- Joins two neighbouring poles of a DC breaker in series, at its upper end.
- Datum: the line through the two M8 terminal screws, which are 35 mm apart. Both pads are level.
- Each pad lies in a recess 21 mm wide. The breaker's end face is 12 mm above the datum line.
- A moulded wall, 14 mm thick, stands between the recesses. A slot 5 mm high crosses it at pad level, open at the end face and 16 mm deep from there.
- A cover closes over the end face, so nothing may stand out of it.
- 160 A continuous, at most 3 A/mm²; about 60 °C around it.
- 4,000 a year.

Both pads are level, so the bridge can be a flat piece: laser cut from 4 mm half-hard copper, with no bends, then tinned. The 4 mm also passes the 5 mm slot.

The wall decides the outline. Its slot reaches only 4 mm below the screw line, so a plain bar 20 mm high, centred on the screws, would hit the wall. The bridge is notched there, 15 mm wide, and its neck starts 3.5 mm below the line. At the top it reaches 11.5 mm above the line, just short of the end face. That makes the neck 15 mm high.

The neck is the narrowest section between the joints: 160 / (15 × 4) = 2.7 A/mm², inside the limit.

Beside the notch, two 20 mm wide feet reach 10 mm below the screw line and lie on the pads. The holes are 9 mm for M8, and all corners are rounded by 1.5 mm.

The model, in CadQuery:

```python
"""Pole bridge. Puts two poles in series"""

import cadquery as cq

CLEAR = {3: 3.4, 4: 4.5, 5: 5.5, 6: 6.6, 8: 9}  # clearance holes
POLE_PITCH = 35
BAR_W = 20
BAR_T = 4


def flipped(points):
    """The mirror image of a line of points."""
    return [(-x, y) for x, y in reversed(points)]


def both_sides(points):
    """A line of points on the right, carried on by its mirror image."""
    return [*points, *flipped(points)]


bridge = (
    cq.Workplane("XY")
    .polyline(
        both_sides(
            [
                ((POLE_PITCH - BAR_W) / 2, -3.5),
                ((POLE_PITCH - BAR_W) / 2, -10),
                ((POLE_PITCH + BAR_W) / 2, -10),
                ((POLE_PITCH + BAR_W) / 2, 11.5),
            ]
        )
    )
    .close()
    .extrude(BAR_T)
    .edges("|Z")
    .fillet(1.5)
    .faces(">Z")
    .workplane(origin=(0, 0, 0))
    .rarray(POLE_PITCH, 1, 2, 1)
    .hole(CLEAR[8])
)

result = bridge
```
